- Splits a stream of disinfectant mist from one upright pipe to three nozzles. It is pulled out by hand for cleaning.
- Datum: the pipe's mouth, level with the top of a column. Sizes in mm.
- Pipe: polypropylene, 32 outside, bored to 27.4 for a depth of 30. The column's top has a 33 hole round it.
- Nozzles: polypropylene tube 24 x 18, 125 long, with M24 x 1.5 threads at one end. They stand 120 degrees apart and rise by 30 degrees.
- No mist may leak down into the column, and condensed liquid should run back into the pipe.
- A hand may press down on a nozzle's tip with 75 N.
- 200 a year.

A stem with one O-ring seals and holds, and still lets a hand pull the hub out. It is 27.2 mm across and 28 mm long. The 24 mm groove squeezes a 2 mm ring by 15% in the pipe's bore. A 34 mm collar sits on the mouth and covers the gap round the pipe.

Above the neck, the hub widens to a cone whose face is square to the nozzles. So each port is drilled straight in: 10 mm of M24 thread, then a 16 mm passage that falls into the 20 mm central bore. Condensate runs back the same way, but for a little that stays in the threads' run-out.

Polypropylene resists the disinfectant. The hub is turned from rod, and an angle jig holds it for the three ports. With 75 N on a tip, 136 mm out, the wall at the groove sees at most 75 × 136/702 = 15 MPa, about half its strength, and the collar takes part of that.

CAD program (CadQuery, mm):

```python
"""Nozzle hub. Pushed into the riser on an O-ring. Each nozzle stands square to its conical face."""

import math
import cadquery as cq

STEM_D, STEM_L, STEM_BORE, COLLAR_D, COLLAR_H = 27.2, 28, 20, 34, 2
STEM_GROOVE_Z, GROOVE_D, GROOVE_W = -10, 24, 2.65  # for one O-ring 24 x 2, squeezed 15%, so that a hand pulls the hub
HUB_NECK_H, HUB_RIM, HUB_FACE, HUB_DOME = 15, (44.5, 26.5), 32, 8  # rim: radius, and height above the column
NOZZLES, NOZZLE_RISE = (20, 140, 260), 30
NOZZLE_D = 24
NOZZLE_THREAD = 10
NOZZLE_PITCH = 1.5


def sin(degrees):
    return math.sin(math.radians(degrees))


def cos(degrees):
    return math.cos(math.radians(degrees))


def half_section(*corners):
    """An outline of (radius, height) corners, ready to be revolved about z."""
    return cq.Workplane("XZ").polyline(corners).close()


HUB_CROWN = (HUB_RIM[0] - HUB_FACE * sin(NOZZLE_RISE), HUB_RIM[1] + HUB_FACE * cos(NOZZLE_RISE))
HUB_PORT = cq.Plane(
    origin=((HUB_RIM[0] + HUB_CROWN[0]) / 2, 0, (HUB_RIM[1] + HUB_CROWN[1]) / 2),
    xDir=(0, 1, 0),
    normal=(cos(NOZZLE_RISE), 0, sin(NOZZLE_RISE)),
)
HUB_BORE_TOP, HUB_PORT_DEPTH, HUB_PASSAGE = 36, 14, (16, 36)  # passage: diameter, and depth from the face
HUB_STEM_PROFILE = [(STEM_D / 2 - 1, -STEM_L), (STEM_D / 2, 2 - STEM_L), (STEM_D / 2, 0), (COLLAR_D / 2, 0), (COLLAR_D / 2, COLLAR_H), (STEM_D / 2, COLLAR_H + 4), (STEM_D / 2, HUB_NECK_H),
                    (HUB_RIM[0], HUB_RIM[1] - 2), HUB_RIM]

top = (0, HUB_CROWN[1] + HUB_DOME)
dome_radius = (HUB_CROWN[0] ** 2 + HUB_DOME ** 2) / (2 * HUB_DOME)
half_angle = math.degrees(math.asin(HUB_CROWN[0] / dome_radius)) / 2
dome_middle = (dome_radius * sin(half_angle), top[1] - dome_radius * (1 - cos(half_angle)))

hub = (
    cq.Workplane("XZ")
    .polyline([(0, -STEM_L), *HUB_STEM_PROFILE, HUB_CROWN])
    .threePointArc(dome_middle, top)
    .close()
    .revolve(360, (0, 0, 0), (0, 1, 0))
)
groove = (
    cq.Workplane("XZ")
    .moveTo(STEM_D / 2, STEM_GROOVE_Z)
    .rect(STEM_D - GROOVE_D, GROOVE_W)
    .revolve(360, (0, 0, 0), (0, 1, 0))
)
bore = half_section(
    (0, -STEM_L), (STEM_BORE / 2, -STEM_L), (STEM_BORE / 2, HUB_BORE_TOP), (0, HUB_BORE_TOP + 0.3 * STEM_BORE)
).revolve(360, (0, 0, 0), (0, 1, 0))
hub = hub.cut(groove).cut(bore)

# M24 x 1.5; the nozzles tighten on the threads' ends
for diameter, depth in [(NOZZLE_D, NOZZLE_THREAD), (NOZZLE_D - NOZZLE_PITCH, HUB_PORT_DEPTH), HUB_PASSAGE]:
    hole = cq.Workplane(HUB_PORT).circle(diameter / 2).extrude(-depth)
    for bearing in NOZZLES:
        hub = hub.cut(hole.rotate((0, 0, 0), (0, 0, 1), bearing))

result = hub
```
